- Floor of a bench muffle furnace: carries all 20 kg and houses the switchgear. 1,500 a year.
- Datum: centre (x), front (y), bench (z); underside z 26.
- Feet: x ±160, y 75 and 290.
- Casing walls: x ±136, y 110 and 260; controller brackets: ±137, 48.
- Side panels: x ±182, y 45 and 260; inner faces ±191.5; front posts start at ±153.5, 26 deep, open below.
- Rear panel: face y 329, x ±140, z 80. Fascia's edge: y 3, z 41.
- Supply (−70±32, 130), relay (5±24, 190), finned sink (80±31, 190), vented below; earths (−100, 230), (−118, 205).
- 92 mm fan at (72, 277), hole pitch 82.5, 40 m³/h inward; no finger access.
- Rear, z 52: snap-in inlet 27.5 x 31.5 at x −95; switch 22 x 30 at −45.
- Spills drip near (±144.5, 315).
- Cable ties: (50, 90), (−22, 90), (−28, 240), (100, 100).

One tray has to carry the furnace, the switchgear and the air inlet. I cut and bend it from 1.5 mm stainless 304.

A foot takes 20 x 9.81 / 4 = 49 N, 24 mm outside the wall's fixings. On a 50 mm strip of floor that gives 49 x 24 / (50 x 1.5² / 6) = 63 MPa, which 304 bears easily. Side flanges 18 mm high stiffen the floor. The rear apron rises to z 88, to hold the inlet, the switch and the rear panel's screws.

The fan's grille is 13 slots, 4 mm wide, which keep fingers out. Their 3,800 mm² pass 40 m³/h at 2.9 m/s. Five more slots lie under the heat sink, and a 20 x 4 mm drain near each drip point.

Tongues close the posts from below, and a sloping chin runs up to just below the fascia. Clinched studs hold the fan and units, so their nuts go on from above.

The part in build123d (millimetres):

```python
"""Base."""

from math import sqrt
from build123d import *

WIDTH = 385
DEPTH = 330
FOOT_H = 25
SHEET, PLATE = 1, 1.5  # outer skins; base and casing walls
SIDE_X, POST_X, POST_RETURN, HEM = WIDTH / 2, 153.5, 26, 18
BAY_X = POST_X - 0.5  # half width of what lies between the posts
REAR_Y = DEPTH - SHEET
BASE_Z = FOOT_H + SHEET
BAY_Z = BASE_Z + PLATE
CHIN = [(3.6, 39.6), (13, BASE_Z)]
APRON_TOP = 88
VENT = (35, 4)
FEET = [(x, y) for x in (-160, 160) for y in (75, 290)]
CLEAR, PILOT = 4.5, 3.2  # holes for 4.2 tapping screws
WALL_X = 146
MUFFLE_W = 2 * (WALL_X - PLATE)
BRACKET_X = 137
BRACKET_SCREW_Y = 48
MAINS_AT, MAINS_CUT, ROCKER_AT, ROCKER_CUT = (-95, 52), (27.5, 31.5), (-45, 52), (22, 30)
SUPPLY_AT, RELAY_AT, SINK_AT = (-70, 130), (5, 190), (80, 190)
SUPPLY_EARS, RELAY_EARS, SINK_EARS = 32, 24, 31
EARTH_AT, REAR_EARTH = [(-100, 230), (-118, 205)], (-120, 165)
FAN_AT = (72, 277)
FAN_BORE = 88
FAN_PITCH = 82.5
GRILLE_PITCH = 6
BASE_TIES = [(50, 90), (-22, 90), (-28, 240), (100, 100)]
Y = Vector(0, 1, 0)
Z = Vector(0, 0, 1)
SIDES = (-1, 1)
CUT = Mode.SUBTRACT


def facing(way, *points):
    """Places whose z axis points along way."""
    return [Plane(p, z_dir=way).location for p in points]


def front(y):
    return Plane.XZ.offset(-y)


WALL_SCREWS = facing(-Z, *[(s * 136, y, BASE_Z) for s in SIDES for y in (110, 260)])
SIDE_SCREWS = facing(-Z, *[(s * 182, y, FOOT_H) for s in SIDES for y in (45, 260)])
FOOT_SCREWS = facing(-Z, *[(x, y, BASE_Z - 3) for x, y in FEET])
REAR_SCREWS = facing(Y, *[(s * x, DEPTH, z) for s in SIDES for x, z in ((183, 100), (183, 245), (183, 390), (100, 395), (140, 80))])
BRACKET_SCREWS = facing(-Z, *[(s * BRACKET_X, BRACKET_SCREW_Y, BASE_Z) for s in SIDES])
FAN_STUDS = facing(Z, *[(FAN_AT[0] + i * FAN_PITCH / 2, FAN_AT[1] + j * FAN_PITCH / 2, BASE_Z) for i in SIDES for j in SIDES])
UNIT_STUDS = facing(Z, *[(x + s * ear, y, BASE_Z) for (x, y), ear in ((SUPPLY_AT, SUPPLY_EARS), (RELAY_AT, RELAY_EARS), (SINK_AT, SINK_EARS)) for s in SIDES])
EARTH_STUDS = facing(Z, *[(*at, BASE_Z) for at in EARTH_AT]) + facing(-Y, (REAR_EARTH[0], DEPTH, REAR_EARTH[1]))


def folded(plane, outline, span, t=SHEET, r=None):
    """Sheet that lies left of the outline, bent to an inner radius r, over a span along the plane's axis."""
    r, points = r or t, [Vector(p) for p in outline]
    ways = [(b - a).normalized() for a, b in zip(points, points[1:])]
    turns = list(zip(ways[:1] + ways, ways + ways[-1:]))
    inner = [p + Z.cross(a + b) * (t / (1 + a.dot(b))) for p, (a, b) in zip(points, turns)]
    start, end = (s * sum(plane.z_dir) for s in span)
    with BuildPart() as strip:
        with BuildSketch(plane.offset(start)) as section:
            Polygon(*points, *inner[::-1], align=None)
            for p, q, (a, b) in list(zip(points, inner, turns))[1:-1]:
                for corner, radius in zip((p, q), (r + t, r) if a.cross(b).Z > 0 else (r, r + t)):
                    fillet(section.vertices().sort_by_distance(corner)[0], radius)
        extrude(amount=end - start)
    return strip.part


def holes(places, d, depth=10):
    with Locations(*places):
        Cylinder(d / 2, depth, mode=CUT)


def block(xs, ys, zs, mode=Mode.ADD):
    with Locations((sum(xs) / 2, sum(ys) / 2, sum(zs) / 2)):
        Box(*(abs(b - a) for a, b in (xs, ys, zs)), mode=mode)


def tie_slots(spots):
    """A pair of slots at each spot or place, in a sketch."""
    with Locations(*spots), GridLocations(7, 0, 2, 1):
        SlotOverall(6, 2.4, rotation=90)


edge, bend, apron = SIDE_X - 2 * SHEET, 2 * PLATE, SIDE_X - HEM - 0.5
with BuildPart() as base:
    add(folded(Plane.YZ, [*CHIN, (POST_RETURN + 2, BASE_Z)], (-BAY_X, BAY_X), PLATE))
    add(folded(Plane.YZ, [(POST_RETURN, BASE_Z), (REAR_Y, BASE_Z), (REAR_Y, APRON_TOP)], (-apron, apron), PLATE))
    add(folded(Plane.XZ, [(-edge, BASE_Z + HEM), (-edge, BASE_Z), (edge, BASE_Z), (edge, BASE_Z + HEM)], (POST_RETURN + 2, REAR_Y - bend), PLATE))
    for s in SIDES:  # tongues close the posts from below
        block((s * (BAY_X + bend), s * (edge - bend)), (bend, POST_RETURN + 2), (BASE_Z, BAY_Z))
    with BuildSketch(Plane.XY.offset(BASE_Z)):  # the fan's grille, the heat sink's outlet and drains near the drip points
        for k in range(-6, 7):
            with Locations((FAN_AT[0], FAN_AT[1] + k * GRILLE_PITCH)):
                SlotOverall(round(sqrt(FAN_BORE ** 2 - (2 * k * GRILLE_PITCH) ** 2)), VENT[1])
        with Locations(SINK_AT), GridLocations(0, 14, 1, 5):
            SlotOverall(*VENT)
        with Locations(*[(s * MUFFLE_W / 2, REAR_Y - 14) for s in SIDES]):
            SlotOverall(20, VENT[1])
        tie_slots(BASE_TIES)
    extrude(amount=PLATE, mode=CUT)
    with BuildSketch(front(REAR_Y)):  # IEC 60320 C14 inlet and rocker switch
        for at, size in ((MAINS_AT, MAINS_CUT), (ROCKER_AT, ROCKER_CUT)):
            with Locations(at):
                Rectangle(*size)
    extrude(amount=PLATE, mode=CUT)
    holes(WALL_SCREWS + BRACKET_SCREWS, CLEAR)
    holes(SIDE_SCREWS + FOOT_SCREWS + REAR_SCREWS, PILOT)
    holes(EARTH_STUDS + UNIT_STUDS + FAN_STUDS, 4)

result = base.part
```
